Under the plastic roof of a ride-on sweeper, something must support the hood and take the driver's pull on two grab handles, up to 500 N each. We build 200 a year.

The datum is on the roof's centre line, where the roof slopes down 15° to the rear. The hood is 5 mm thick. It is flat for 70 mm to each side, then falls by 3.5°. Measured along the slope, the handles' M8 screws lie 90 mm before and behind the datum, 265 mm to each side. Bodies of 22 mm with nuts, which need about 40 mm, hang through the roof at 73 mm behind on the centre line, 93 behind and 160 to each side, and 16 behind and 200 to each side. A steering column hangs 91 mm ahead, with a 20 mm shaft and four M5 on a 64 mm square. Two frame tubes, 30 mm wide, cross 140 mm ahead and 70 behind, measured level, with their tops 183 mm below the datum.

One sheet of 3 mm S235, bent into a bridge, reaches from the frame to the hood. Two shallow bends make its top follow the hood's facets, so the plastic is borne over a broad area. Two bends of nearly 90° form the legs, which are cut level and welded to both tubes.

The legs stand 299 mm from the centre line, only 34 mm outside the handles, so a pull goes almost straight down into them. With 500 N on each handle the top sees 17 N m. Its weakest section is on the centre line, where the holes for the column and the rear fitting leave 205 of 273 mm. That gives about 55 MPa.

The five fittings get 44 mm holes, so their nuts tighten on the hood and not on the steel. The handles get 9 mm holes and are screwed to the steel. The column hangs on four studs pressed into 5 mm holes.

The part in CadQuery (millimetres):

```python
"""Console. Bears the hood from inside, and carries the handles and the hand wheel's column.

Drawn in the machine's coordinates, with x level to the rear, y to the right and z up from the ground; the datum on the roof is at (700, 0, 1182.7)."""

import math
import cadquery as cq

LEFT, RIGHT = -1, 1
SIDES = (LEFT, RIGHT)
CLEAR = {3: 3.4, 4: 4.5, 5: 5.5, 6: 6.6, 8: 9, 10: 11, 12: 13.5}  # clearance holes
HOOD_WALL = 5
BROW = (-776, 1061)
PEAK = (390, 1266)
TAIL_END = (1000, 1102)
CROWN = [(70, 0), (312, -15), (336, -31), (480, -62)]  # half the hood's section: flat, facet, rain step, ledge
HANDLE_X = 700
HANDLE_Y = 265
HANDLE_SPAN = 180
COLUMN_X = 612
SCREEN_X = 770
STOP_X = 790
STOP_Y = 160
CONTROL_X, CONTROL_Y = 715, 200  # reset button on the left, drive lever on the right
POST = (30, 30, 2)
TOP_Z = 985
FRAME_TOP = TOP_Z + POST[1] / 2


def cos(angle):
    return math.cos(math.radians(angle))


def tan(angle):
    return math.tan(math.radians(angle))


def slope(a, b):
    """The angle of the line from a to b."""
    return math.degrees(math.atan2(b[1] - a[1], b[0] - a[0]))


def corners(x, y, centre=(0, 0)):
    return [(centre[0] + i * x, centre[1] + j * y) for i in SIDES for j in SIDES]


ROOF_SLOPE = slope(BROW, PEAK)
TAIL_SLOPE = slope(PEAK, TAIL_END)
FACET = -slope(*CROWN[:2])


def across(centre, y):
    """From a place on the hood's centre line to the facet at y."""
    side = math.copysign(1, y)
    return centre * cq.Location((0, y, -(abs(y) - CROWN[0][0]) * tan(FACET)), (-side * FACET, 0, 0)) if y else centre


def on_roof(x, y=0):
    """A place on the outside of the roof, before or behind its peak, with z outward."""
    angle = ROOF_SLOPE if x < PEAK[0] else TAIL_SLOPE
    return across(cq.Location((x, 0, PEAK[1] + (x - PEAK[0]) * tan(angle)), (0, -angle, 0)), y)


HANDLE_PLACES = [on_roof(HANDLE_X, side * HANDLE_Y) for side in SIDES]
HANDLE_FEET = [place * cq.Location((end * HANDLE_SPAN / 2, 0, 0)) for place in HANDLE_PLACES for end in SIDES]
STOP_PLACES = [on_roof(STOP_X, side * STOP_Y) for side in SIDES]
CONTROL_PLACES = [on_roof(CONTROL_X, side * CONTROL_Y) for side in SIDES]
CONSOLE, CONSOLE_T, CONSOLE_FLAT, CONSOLE_HALF, CONSOLE_SPAN = on_roof(HANDLE_X), 3, 88, 299, (-145, 128)
COLUMN_SCREWS = corners(32, 32)


def console_level(y, below):
    """How far under the roof's centre line a face lies, that runs so far below the hood's inside."""
    return -(y - CROWN[0][0]) * tan(FACET) - (HOOD_WALL + below) / cos(FACET)


half = [(CONSOLE_FLAT, console_level(CONSOLE_FLAT, CONSOLE_T / 2)), (CONSOLE_HALF, console_level(CONSOLE_HALF, CONSOLE_T / 2)), (CONSOLE_HALF, -300)]


def bent(offset, radius):
    """A solid bar inside the sheet's middle line, grown by offset, with round bends."""
    return (
        cq.Workplane("YZ", origin=(CONSOLE_SPAN[0], 0, 0))
        .polyline([*half[::-1], *[(-y, z) for y, z in half]])
        .close()
        .offset2D(offset, "intersection")
        .extrude(CONSOLE_SPAN[1] - CONSOLE_SPAN[0])
        .edges("|X")
        .fillet(radius)
    )


# a closed tube, whose floor falls away below the top of the frame
tube = bent(CONSOLE_T / 2, 3 + CONSOLE_T).cut(bent(-CONSOLE_T / 2, 3))
above_frame = cq.Workplane("XY", origin=(HANDLE_X, 0, FRAME_TOP)).box(1000, 1000, 1000, centered=(True, True, False))
part = cq.Workplane(obj=tube.val().moved(CONSOLE)).intersect(above_frame)

for place, d in [*[(p, CLEAR[8]) for p in HANDLE_FEET], *[(p, 44) for p in (*STOP_PLACES, *CONTROL_PLACES, on_roof(SCREEN_X))], (on_roof(COLUMN_X), 24),
                 *[(on_roof(COLUMN_X) * cq.Location((x, y, 0)), 5) for x, y in COLUMN_SCREWS]]:
    part = part.cut(cq.Workplane(cq.Plane(place)).circle(d / 2).extrude(15, both=True))

result = part
```
